This leg serves the turtle's left front and right rear, 400,000 a year. Its mirror image serves the other corners.

A 3.0 mm crank pin circles the axle at 5.5 mm radius. A fixed 3.0 mm pin, with a 3.1 mm bead on its last 1.6 mm, stands 15.5 mm above the axle and guides the leg. The crank's flat face is 1.0 mm inboard of the leg, and the bead starts 4.0 mm outboard of the leg's inner face. A collar on the crank pin allows a leg 4.8 mm thick.

When the robot stands, the crank pin is 12.5 mm above the floor and the leg leans 20.7°, foot outward. A flipper should reach at least 20 mm outward from the crank pin. Nothing may cross a line 14.5 mm inboard of the axle.

Other models pin to the leg near both ends, in 3.2 mm holes. The crank pushes with up to 2.2 N.

The guide decides the leg's form. The crank pin comes within 15.5 − 5.5 = 10 mm of it and moves out to 21 mm, so the leg has a 3.2 mm slot in which the guide can travel from 5.4 to 21.4 mm above the crank hole.

The toe ends 12.3 mm below that hole. At a lean of 20.7° its rounded corner then just meets the floor. At full swing it stays about 2 mm short of the inboard line.

With 2.2 N to carry, moulded ABS is ample. The leg is 6.3 mm wide, parted at half its thickness with draft both ways. The flipper reaches 23.3 mm and is slotted too, which keeps its walls thin.

On the outside the slots widen to 4.1 mm for a depth of 1.6, so the guide's bead does not rub. On the inside a 0.8 mm boss round the crank hole is all that can touch the crank. Extra 3.2 mm holes sit near both ends, with a small tab beside the upper one.

The part in build123d (millimetres):

```python
"""Leg B. Left front and right rear."""

from build123d import *

HOLE = 3.2                  # the kit's standard hole
LEAD = 0.3                  # lead-in chamfer
DRAFT = 1.0
THICK = 4.8                 # beams, arches, discs and legs
POCKET_DEPTH = 3.4
LEG_BOSS, LEG_BOSS_D = 0.8, 5.2
LEG_W, LEG_TOE, LEG_HEAD, LEG_CORNER, LEG_EDGE = 6.3, 12.3, 31.8, 0.6, 0.35
LEG_HOLES, LEG_SLOT, FOOT, FOOT_SLOT = (-9.2, 0, 28.6), (3.8, 23.0), 23.3, (5.4, 21.6)
SLOT_STEP, SLOT_STEP_DEPTH, LEG_TAB = 0.45, 1.6, (23.2, 31.0, 1.9)
DOWN = (Align.CENTER, Align.CENTER, Align.MAX)


def outline(*points):
    """A closed polygon, whichever way round its corners are given."""
    area = sum(a[0] * b[1] - b[0] * a[1] for a, b in zip(points, points[1:] + points[:1]))
    with BuildSketch(mode=Mode.PRIVATE) as shape:
        Polygon(*(points if area > 0 else points[::-1]), align=None)
    return shape.sketch


def span(x0, x1, y0, y1):
    """A rectangle between two corners."""
    return outline((x0, y0), (x1, y0), (x1, y1), (x0, y1))


def turned(*points):
    """A body of revolution about z, from its (radius, z) corners."""
    with BuildPart(mode=Mode.PRIVATE) as body:
        with BuildSketch(Plane.XZ):
            add(outline(*points))
        revolve(axis=Axis.Z)
    return body.part


def drafted(shape, z, amount, taper=DRAFT):
    """A sketch extruded from height z, up or down, and narrowing as it goes."""
    neutral = Plane((0, 0, z), z_dir=(0, 0, amount))
    with BuildPart(mode=Mode.PRIVATE) as prisms:
        for face in shape.faces():
            prism = Solid.extrude(Pos(0, 0, z) * face, (0, 0, amount))
            add(prism.draft(prism.faces() - prism.faces().filter_by(Plane.XY), neutral, taper))
    return prisms.part


def bore(d, z0, z1, low=0.0, high=0.0):
    """What a hole takes away, with a lead-in at its low or its high mouth."""
    r = d / 2
    return turned((0, z0), *(((r + low, z0), (r, z0 + low)) if low else ((r, z0),)), *(((r, z1 - high), (r + high, z1)) if high else ((r, z1),)), (0, z1))


def make_leg_a():
    """Left rear and right front. The crank hole is the origin, the foot points along +x, the outer face along +z."""
    w, t = LEG_W / 2, THICK / 2
    slots = (((0, sum(LEG_SLOT) / 2), LEG_SLOT[1] - LEG_SLOT[0], 90), ((sum(FOOT_SLOT) / 2, 0), FOOT_SLOT[1] - FOOT_SLOT[0], 0))
    with BuildPart() as leg:
        with BuildSketch(mode=Mode.PRIVATE) as side:
            add(outline((-w, -LEG_TOE), (w, -LEG_TOE), (w, -w), (FOOT, -w), (FOOT, w), (w, w), (w, LEG_HEAD), (-w, LEG_HEAD)))
            fillet(side.vertices(), LEG_CORNER)
        add([drafted(side.sketch, 0, t), drafted(side.sketch, 0, -t)])
        chamfer(leg.faces().sort_by(Axis.Z)[0].edges() + leg.faces().sort_by(Axis.Z)[-1].edges(), LEG_EDGE)
        with BuildSketch():
            with BuildLine():
                low, high, out = LEG_TAB
                Polyline((w + out - 0.5, high), (w - 0.6, high), (w - 0.6, low), (w + out - 0.5, low))
                ThreePointArc((w + out - 0.5, low), (w + out, (low + high) / 2), (w + out - 0.5, high))
            make_face()
        extrude(amount=LEG_EDGE - t)
        with Locations((0, 0, -t)):     # keeps the leg off the disc
            Cylinder(LEG_BOSS_D / 2, LEG_BOSS, align=DOWN)
        for y in LEG_HOLES:
            add(Pos(0, y) * bore(HOLE, -t if y else -t - LEG_BOSS, t, LEAD, LEAD), mode=Mode.SUBTRACT)
        with Locations((0, LEG_HOLES[0] / 2)):      # cored from the inner face
            add(drafted(span(-HOLE / 2, HOLE / 2, -HOLE / 2, HOLE / 2), -t, POCKET_DEPTH), mode=Mode.SUBTRACT)
        for grow, floor in ((0, -t), (SLOT_STEP, t - SLOT_STEP_DEPTH)):
            with BuildSketch(Plane.XY.offset(floor)):
                for centre, length, turn in slots:
                    with Locations(centre):
                        SlotOverall(length + grow, HOLE + 2 * grow, rotation=turn)
            extrude(amount=THICK, mode=Mode.SUBTRACT)
    return leg.part


with BuildPart() as leg:
    add(make_leg_a())
    mirror(about=Plane.YZ, mode=Mode.REPLACE)

result = leg.part
```
